Up to ten gut strings of 0.42 to 0.88 mm are held by this piece, which is glued to a guitar's 2.5 mm spruce soundboard and passes their vibration to it. They lie in five pairs, 14 mm from pair to pair and 3.5 mm within a pair, centred on the guitar's middle. They must leave 5.7 mm above the soundboard, and each pulls up to 34 N, nearly parallel to it, for years on end. Beside the piece, thin scrollwork on the soundboard begins 59.1 mm to each side of the middle. A decorative panel, 94 x 8.5 mm and 1 mm thick with 1 mm corner radii, is let flush into the top. Players change strings by hand, without tools. Twelve a year, for indoor use.

Gut can be tied to the bridge itself: through a hole, back over the top and round itself. This needs no pins or saddle. I choose ebonised rosewood, hard enough for the loops, routed and then drilled.

The holes are 1.5 mm, 4 mm above the soundboard, so the thickest string passes easily and 2 mm of wood stays between the holes of a pair. The tie block is 98 mm long at the top, 11 mm wide and 7.5 mm high. Its long top edges have a 0.4 mm chamfer to spare the gut.

Beyond the block, coved ends drop to 3.5 mm, which saves weight while the glue face runs on to 118 mm. That face is 1,330 mm²: 340 N gives 0.26 MPa of shear. Tipping, 340 N x 5.7 mm, adds about 0.9 MPa of peel at the rear edge, so the joint must be clean and well clamped. A 1 mm pocket takes the panel with 0.1 mm round it.

CAD program (CadQuery, mm):

```python
"""Bridge."""

import cadquery as cq

INLAY = 1
GLUE = 0.1
LINE = 1
STRING_HOLE = 1.5
BRIDGE_W = 11
BRIDGE_H = 7.5
TIE_HALF = 49
BRIDGE_HALF = 59
COVE_R, BRIDGE_CORNER, TIE_Z = 4, 1.6, 4
TIE_CHAMFER = 0.4  # spares the gut where it is tied
FRAME_L = 94
FRAME_W = 8.5
BRIDGE_COURSE = 14
BRIDGE_PAIR = 3.5


def string_x(course, pair):
    return [k * course + side * pair / 2 for k in range(-2, 3) for side in (-1, 1)]


def bridge_outline():
    w, knee = BRIDGE_W / 2, TIE_HALF + COVE_R
    half = [(knee, -w), (knee + BRIDGE_CORNER, -BRIDGE_W), (BRIDGE_HALF, -BRIDGE_W), (BRIDGE_HALF, 0), (knee + BRIDGE_CORNER, w)]
    return half + [(-x, y) for x, y in half[::-1]]


def bridge_frame(grow=0):
    return (
        cq.Workplane("XY", origin=(0, 0, BRIDGE_H - INLAY))
        .rect(FRAME_L + 2 * grow, FRAME_W + 2 * grow)
        .extrude(INLAY)
        .edges("|Z")
        .fillet(LINE + grow)
    )


coves = (
    cq.Workplane("XZ", origin=(0, 0, BRIDGE_H))
    .rarray(2 * (TIE_HALF + BRIDGE_W), 1, 2, 1)
    .slot2D(2 * BRIDGE_W, 2 * COVE_R)
    .extrude(BRIDGE_W, both=True)
)

string_holes = (
    cq.Workplane("XZ", origin=(0, 0, TIE_Z))
    .pushPoints([(x, 0) for x in string_x(BRIDGE_COURSE, BRIDGE_PAIR)])
    .circle(STRING_HOLE / 2)
    .extrude(BRIDGE_W, both=True)
)

bridge = (
    cq.Workplane("XY")
    .polyline(bridge_outline())
    .close()
    .extrude(BRIDGE_H)
    .edges("|Z")
    .fillet(BRIDGE_CORNER)
    .cut(coves)
    .faces(">Z")
    .edges("|X")
    .chamfer(TIE_CHAMFER)
    .cut(bridge_frame(GLUE))
    .cut(string_holes)
)

result = bridge
```
